Lift-out liquid tank for a spraying drone: 8 litres of farm chemical, carried by one gloved hand. Datum: tank centre at rail-top height, x forward, z up, mm.

- Rests on two rails, tops at z = 0, inner faces at y = ±130, edges rounded 3 mm.
- Below z = 0, frame horns beside the rails end at x = 58. A battery wall stands at x = -99, with a flange at z = -52 to -55 that reaches x = -93, and x = -77 beyond y = ±116. A cover stands at x = 99.
- Two latches swing in under the rails at x = 0: tongues 24 wide, underside at z = -44.3, tips at y = ±106. Each must hold 128 N upward.
- Outlet: faces down on the axis, neck end at z = -181, for a screw cap on a 40 mm neck, 4 mm pitch. The cap's spigot ends at z = -198, in a coupling whose mouth stands at z = -187.
- Filler: screw cap on a 104 mm neck, 4 mm pitch.
- A level sensor reads through the floor at (-7, -44), its face at z = -169.
- It must find its seat without aiming. 8,000 a year.

Farm chemicals and knocks point to HDPE, and a closed body with a hollow handle points to blow moulding. The mould parts through the handle at x = 0, and the tank is blown through the filler neck. Walls are 2 mm, and the room comes to about 9 litres by estimate, which leaves air above the 8.

Shoulders out to y = ±141 rest on the rails, and the body hangs between them. Guides on both sides reach y = ±128, 2 mm from each rail, and begin with a 45° slope, so the tank is centred before the outlet reaches its coupling.

The shoulders' underside is level, without draft, and its outer edge is rounded 4 mm, where their other edges have 8. This lays a flat strip on each rail, 4 mm wide at x = 0 and, as the sides keep their draft, 2.8 mm at x = ±66, where the corners begin. With 1° of draft the underside would rise each way from x = 0, and an 8 mm rounding would leave no flat beyond y = ±133, where the rails' flat tops begin. The tank would then stand on two points, and only the outlet's spigot would keep it from rocking fore and aft. The mould has to slide along the level underside as it opens, and HDPE is supple enough for that.

Below each guide runs a groove with a level floor, 1 mm under the latch tongue. The tongue overlaps it by 8.6 mm, of which 4.5 mm is flat and the rest is the ledge's rounded lip. Because the ledge is level, an upward pull doesn't turn the latch.

The filler neck leans 35° to the left, away from the arched handle, which makes pouring easier.

CAD program (build123d, mm):

```python
"""Tank. z = 380 here is the brief's z = 0, the rail tops; x and y are the brief's.
TANK_X and FRONT_HORN are measured along the drone, from a point 20 mm behind the tank's centre."""

import functools
import math
from build123d import *

RIM = 380
RAIL_WIDTH = 25
RAIL_HEIGHT = 40
RAIL_Y = 142.5
RAIL_FACE = RAIL_Y + RAIL_WIDTH / 2
FRONT_HORN = 78
TANK_X, TANK_WALL, TANK_FLOOR, TANK_DRAFT = 20, 2, 212, 1
TANK_PLAY = 2
TANK_GUIDE_Z = 364
TANK_GUIDE_FOOT = 347
TANK_GUIDE_LEAD = 45
TANK_LATCH_THICK = 4.3
TANK_LEDGE_Y, TANK_LEDGE_Z, TANK_GROOVE = 103, RIM - RAIL_HEIGHT - TANK_LATCH_THICK - 1, [(0, 0), (22, 0), (22, 12), (0, 8)]  # behind the rails
FILLER_D = 104
FILLER_MOUTH = (92, 486)
FILLER_TILT = 35
OUTLET_D = 40
OUTLET_BORE = 25
OUTLET_Z = 199
SEAL = 2
NECK_PITCH = 4
NECK_RIDGE = 1.5
NECK_FLANK = 15
SIDES = (-1, 1)
CUT = Mode.SUBTRACT
FLIP = Rot(180, 0, 0)


def sin(degrees):
    return math.sin(math.radians(degrees))


def cos(degrees):
    return math.cos(math.radians(degrees))


def tan(degrees):
    return math.tan(math.radians(degrees))


FILLER = Plane((0, *FILLER_MOUTH), x_dir=(1, 0, 0), z_dir=(0, sin(FILLER_TILT), cos(FILLER_TILT)))


def outline(corners, radius, z=0, inset=0):
    """A closed anticlockwise wire with round corners; a corner's third number is a radius of its own."""
    spots, runs = [Vector(c[0], c[1], z) for c in corners], []
    for k, spot in enumerate(spots):
        come, go = (spot - spots[k - 1]).normalized(), (spots[(k + 1) % len(spots)] - spot).normalized()
        turn = math.atan2(come.cross(go).Z, come.dot(go))
        inward = Vector(0, 0, 1).cross(come + go).normalized()
        spot += inward * (inset / math.cos(turn / 2))
        r = corners[k][2] if len(corners[k]) > 2 else radius
        r = r and max(r - inset * math.copysign(1, turn), 0.4)
        lead, bulge = r * math.tan(abs(turn) / 2), math.copysign(r / math.cos(turn / 2) - r, turn)
        runs.append([spot - come * lead, spot + inward * bulge, spot + go * lead] if r else [spot])
    edges = []
    for k, run in enumerate(runs):
        edges += [Edge.make_line(runs[k - 1][-1], run[0]), *([Edge.make_three_point_arc(*run)] if len(run) > 1 else [])]
    return Wire(edges)


def pegs(spots, diameter, z0, z1, draft=0, plane=Plane.XY, mode=Mode.ADD):
    """Round bosses that have their diameter at z0 and narrow toward z1."""
    height, solids = abs(z1 - z0), []
    for x, y in spots:
        foot = Plane((x, y, z0), x_dir=(cos(37), sin(37), 0), z_dir=(0, 0, z1 - z0))
        solids.append(plane * (Solid.make_cone(diameter / 2, diameter / 2 - height * tan(draft), height, foot) if draft else Solid.make_cylinder(diameter / 2, height, foot)))
    return add(solids, mode=mode)


def holes(spots, diameter, z0, z1, draft=0, plane=Plane.XY):
    return pegs(spots, diameter, z0, z1, draft, plane, CUT)


MIDDLE = [(0, 0)]


def facets(faces, radius, wall, groove=None, sole=None):
    """A convex body from (point, outward normal) of its front half's faces, with round edges; drafted from x = 0. A groove, given in (y, z), runs along both sides.
    A sole, given by its height and the radius of its edge, is a level underside without draft."""
    with BuildPart() as body:
        with Locations((100, 0, 350)):
            Box(300, 500, 500)
        for point, normal in faces:
            way = Vector(normal).normalized()
            way = Vector(max(way.X, tan(TANK_DRAFT)), way.Y, way.Z).normalized()
            split(bisect_by=Plane(Vector(point) - way * wall, z_dir=way), keep=Keep.BOTTOM)
        fillet([e for e in body.edges() if e.center().X > -49], radius - wall)
        if sole:
            level, edge = sole[0] + wall, sole[1] - wall
            split(bisect_by=Plane.XY.offset(level))
            fillet([e for e in body.edges() if e.center().X > -49 and e.center().Z < level + 0.01], edge)
        if groove:
            left = Plane.YZ * Solid.make_loft([outline(groove, 3, x, -wall - x * tan(TANK_DRAFT)) for x in (-55, 90)], ruled=True)
            add([left, left.mirror(Plane.XZ)], mode=CUT)
            fillet([e for e in body.edges(Select.NEW) if e.center().X > -49], 4 - wall)
        split(bisect_by=Plane.YZ)
        mirror(about=Plane.YZ)
    return body.part


def coil(root, crest, tip, start, halves, plane, mode):
    """So many half turns of a right-handed trapezoid thread, from the height start."""
    foot = tip / 2 + (crest - root) * tan(NECK_FLANK)
    section = Face(Wire.make_polygon([(root, 0, -foot), (crest, 0, -tip / 2), (crest, 0, tip / 2), (root, 0, foot)]))
    half = Solid.sweep(section, Edge.make_helix(NECK_PITCH, NECK_PITCH / 2, crest), is_frenet=True)
    for k in range(halves):
        add(plane * Pos(0, 0, start + k * NECK_PITCH / 2) * Rot(0, 0, 180 * k) * half, mode=mode)


def neck_thread(diameter, halves, plane):
    """In the frame of its cap, whose z runs from the floor to the rim; the gasket presses the flanks together."""
    coil(diameter / 2 - 0.3, diameter / 2 + NECK_RIDGE, 1.4, 2 * NECK_PITCH + 0.1, halves, plane, Mode.ADD)


@functools.cache
def tank_body(wall=0, past=0):
    """The tank's skin, or with a wall its room; the filler neck runs on by past."""
    shoulder = [((96, 0, 0), (1, 0, 0)), ((0, -141, 420), (0, -0.2, 1)), (FILLER.origin - FILLER.z_dir * 22, FILLER.z_dir)]
    sump = [((0, 0, RIM + 35), (0, 0, 1)), ((81, 0, RIM), (1, 0, -0.02)), ((0, 0, TANK_FLOOR), (0, 0, -1))]
    guide_x, guide_y, lead = FRONT_HORN - TANK_X, RAIL_FACE - RAIL_WIDTH - TANK_PLAY, -tan(TANK_GUIDE_LEAD)
    guide = [((0, 0, RIM + 15), (0, 0, 1)), ((0, 0, TANK_GUIDE_FOOT), (0, 0, -1)), *[((guide_x, 0, TANK_GUIDE_Z), (1, 0, slope)) for slope in (0, lead)]]
    for side in SIDES:
        guide += [((0, side * guide_y, TANK_GUIDE_Z), (0, side, slope)) for slope in (0, lead)]
        shoulder += [((0, side * 141, 0), (0, side, 0)), ((70, side * 141, 0), (1, side * 0.6, 0))]
        sump += [((0, side * 116, RIM), (0, side, -0.03)), ((64, side * 116, RIM), (1, side, -0.05))]
    grip = [(17, -12), (17, 12), (0, 12.6, 60), (-17, 12), (-17, -12), (0, -12.6, 60)]
    groove = [(TANK_LEDGE_Y + y, TANK_LEDGE_Z + z) for y, z in TANK_GROOVE]
    with BuildPart() as body:
        add(facets(sump, 12, wall, groove))  # a latch reaches over the level ledge of each groove
        add(facets(guide, 6, wall))  # finds the rails and the horns before the spigot meets the coupling
        fillet(body.edges(Select.NEW), 3 + wall)
        add(facets(shoulder, 8, wall, sole=(RIM, 4)))  # lies flat on the rails, so that the tank can't rock
        fillet(body.edges(Select.NEW), 2.5 + wall)
        pegs(MIDDLE, FILLER_D - 2 * wall, -96, past, plane=FILLER)
        fillet(body.edges(Select.NEW), 3 + wall)
        pegs(MIDDLE, OUTLET_D - 2 * wall, TANK_FLOOR + 10, OUTLET_Z + wall)
        fillet(body.edges(Select.NEW), 1 + wall)
        with BuildLine():
            path = FilletPolyline((0, -120, 404), (0, -78, 476), (0, 2, 496), (0, 44, 452), radius=26)
        sweep(Plane(path @ 0, x_dir=(1, 0, 0), z_dir=path % 0) * Face(outline(grip, 8, 0, wall)), path)
        fillet(body.edges(Select.NEW), 4 + wall)
        if not wall:
            neck_thread(FILLER_D, 3, Plane(FILLER.location * Pos(0, 0, SEAL) * FLIP))
            neck_thread(OUTLET_D, 2, Plane.XY.offset(OUTLET_Z - SEAL))
    return body.part


with BuildPart() as tank:
    add(tank_body())
    add(tank_body(TANK_WALL, 1), mode=CUT)
    holes(MIDDLE, OUTLET_BORE, OUTLET_Z, OUTLET_Z + TANK_WALL)

result = tank.part
```
